This is the coupling between a carrier's hitch and its tiller, 100 a year. Datum: the tiller's mounting face is x 0, with x forward; y is from the middle, and heights are above ground with the hitch lowered until the tines stand 11 mm over it.

Hitch side: four 16 mm trunnions enter from outside at x 40.7, heights 338.9 and 568.9. Each has two M6 screws, 19 mm above and below its axis. The hitch's tubes between them are 354 mm long over their bushes. Trunnion heads and screws stand out 10 mm, and must pass between tracks at y ±206.

Tiller side: four M12 bolts at y ±153, heights 400 and 510. Before they go in, the tiller hangs on two 8 mm thick hooks at y ±90, resting at height 575. Fan air comes forward through the middle.

An upper bolt pulls up to 2.5 kN. The tiller weighs 76 kg.

Trunnions at the sides and bolts at the back suggest a channel: one sheet, laser-cut from 6 mm S235 and folded twice, with no welds to pull the trunnion holes out of line. It is 290 mm tall and 368 mm wide outside. That leaves 1 mm at each end of the hitch's tubes, and the trunnion heads pass the tracks with 12 mm to spare.

The M6 threads are tapped in the 6 mm flanges, so no nuts are needed between them and the tubes.

The bolts lie only 25 mm from the flanges. At 2.5 kN, with 110 mm of height helping, the web bends to about 95 MPa.

A 190 mm square window with 30 mm corners lets the air through. Two notches in the top edge widen from 9 to 28 mm, so that the hooks find their way when someone drives up to the tiller. The long outer edges are broken for hands.

The model, in FreeCAD:

```python
"""Tool plate.

x runs forward from the carrier's middle, so the tiller's mounting face lies at x -585; y is from the middle and z is the height above ground.
"""

import FreeCAD as App
import Part
from FreeCAD import Vector
from math import cos, radians, sin, tan

BEND_R = {1.5: 2, 2: 2, 3: 3.5, 4: 5, 5: 6, 6: 6}  # inner bend radius for each thickness of sheet
CLEAR = {3: 3.4, 4: 4.5, 5: 5.5, 6: 6.6, 8: 9, 10: 11, 12: 13.5, 16: 17.5}  # clearance hole for each screw
LUG_T = 8
EDGE_BREAK, SHORT_EDGE = 0.3, 12.5  # on cut edges that lie open to the hand, but for the short ones at corners and reliefs
PIVOT_X = -300
PIVOT_Z = (250, 480)
LINK_L = 260
LINK_POSE = 20
PIVOT_D = 16
TOOL_PLATE_Y, TOOL_T = 184, 6
TRUNNION_SCREWS = ((0, -19), (0, 19))
TOOL_X, TOOL_Z, TOOL_BOLTS = -585, (310, 600), ((-153, 400), (153, 400), (-153, 510), (153, 510))
HOOK_Y = 90
HOOK_Z = 575
TOOL_WINDOW = 190
SIDES = (-1, 1)  # right, left


def outline(*corners):
    """A face through corners (x, y, z), or (x, y, z, radius) where they are rounded."""
    points, ends, edges = [Vector(*c[:3]) for c in corners], [], []
    for k, point in enumerate(points):
        back = (points[k - 1] - point).normalize()
        ahead = (points[(k + 1) % len(points)] - point).normalize()
        radius = corners[k][3] if len(corners[k]) > 3 else 0
        half = back.getAngle(ahead) / 2
        ends.append((point + back * (radius / tan(half)), point + ahead * (radius / tan(half))))
    for k, point in enumerate(points):
        start, end = ends[k]
        radius = corners[k][3] if len(corners[k]) > 3 else 0
        if radius:
            back, ahead = (start - point).normalize(), (end - point).normalize()
            half = back.getAngle(ahead) / 2
            middle = point + (back + ahead).normalize() * (radius / sin(half) - radius)
            edges.append(Part.Arc(start, middle, end).toShape())
        following = ends[(k + 1) % len(ends)][0]
        if (following - end).Length > 1e-6:
            edges.append(Part.LineSegment(end, following).toShape())
    return Part.Face(Part.Wire(edges))


def on_link(pivot_z, along):
    """The point on a link frame, at y 0."""
    angle = radians(180 - LINK_POSE)
    return Vector(PIVOT_X + along * cos(angle), 0, pivot_z + along * sin(angle))


def tool_plate():
    half = TOOL_PLATE_Y
    eyes = [on_link(z, LINK_L) for z in PIVOT_Z]
    front = eyes[0].x + 28
    low, high = TOOL_Z
    inner = BEND_R[TOOL_T]
    outer = inner + TOOL_T

    plate = outline(
        (front, half, low),
        (TOOL_X, half, low, outer),
        (TOOL_X, -half, low, outer),
        (front, -half, low),
        (front, -half + TOOL_T, low),
        (TOOL_X + TOOL_T, -half + TOOL_T, low, inner),
        (TOOL_X + TOOL_T, half - TOOL_T, low, inner),
        (front, half - TOOL_T, low),
    ).extrude(Vector(0, 0, high - low))

    side = outline(
        (TOOL_X, -half, low),
        (front, -half, low, 22),
        (front, -half, high, 22),
        (TOOL_X, -half, high),
    ).extrude(Vector(0, 2 * half, 0))
    plate = plate.common(side)

    cuts = []
    for eye in eyes:
        cuts.append(Part.makeCylinder((PIVOT_D + 0.2) / 2, 2 * half, Vector(eye.x, -half, eye.z), Vector(0, 1, 0)))
        for x, z in TRUNNION_SCREWS:
            cuts.append(Part.makeCylinder(6 / 2, 2 * half, Vector(eye.x + x, -half, eye.z + z), Vector(0, 1, 0)))

    for y, z in TOOL_BOLTS:
        cuts.append(Part.makeCylinder(CLEAR[12] / 2, TOOL_T, Vector(TOOL_X, y, z), Vector(1, 0, 0)))

    w, middle = TOOL_WINDOW / 2, sum(TOOL_Z) / 2
    window = outline(
        (TOOL_X, -w, middle - w, 30),
        (TOOL_X, w, middle - w, 30),
        (TOOL_X, w, middle + w, 30),
        (TOOL_X, -w, middle + w, 30),
    )
    cuts.append(window.extrude(Vector(TOOL_T, 0, 0)))

    for s in SIDES:  # notches that lead the tool's hooks in
        edge = [(LUG_T / 2 + 0.5, HOOK_Z), (LUG_T / 2 + 0.5, HOOK_Z + 8), (LUG_T / 2 + 10, high)]
        notch = outline(
            *[(TOOL_X, s * HOOK_Y + y, z) for y, z in edge],
            *[(TOOL_X, s * HOOK_Y - y, z) for y, z in edge[::-1]],
        )
        cuts.append(notch.extrude(Vector(TOOL_T, 0, 0)))

    for tool in cuts:
        plate = plate.cut(tool)
    return plate.removeSplitter().Solids[0]


sheet = tool_plate()

# the lines where the bends run out are the only edges over the full height
height = TOOL_Z[1] - TOOL_Z[0]
open_edges = [
    e for e in sheet.Edges
    if e.Length > SHORT_EDGE and len(e.Vertexes) > 1 and e.BoundBox.ZLength < height - 1
]

result = sheet.makeChamfer(EDGE_BREAK, open_edges)
Part.show(result)
```
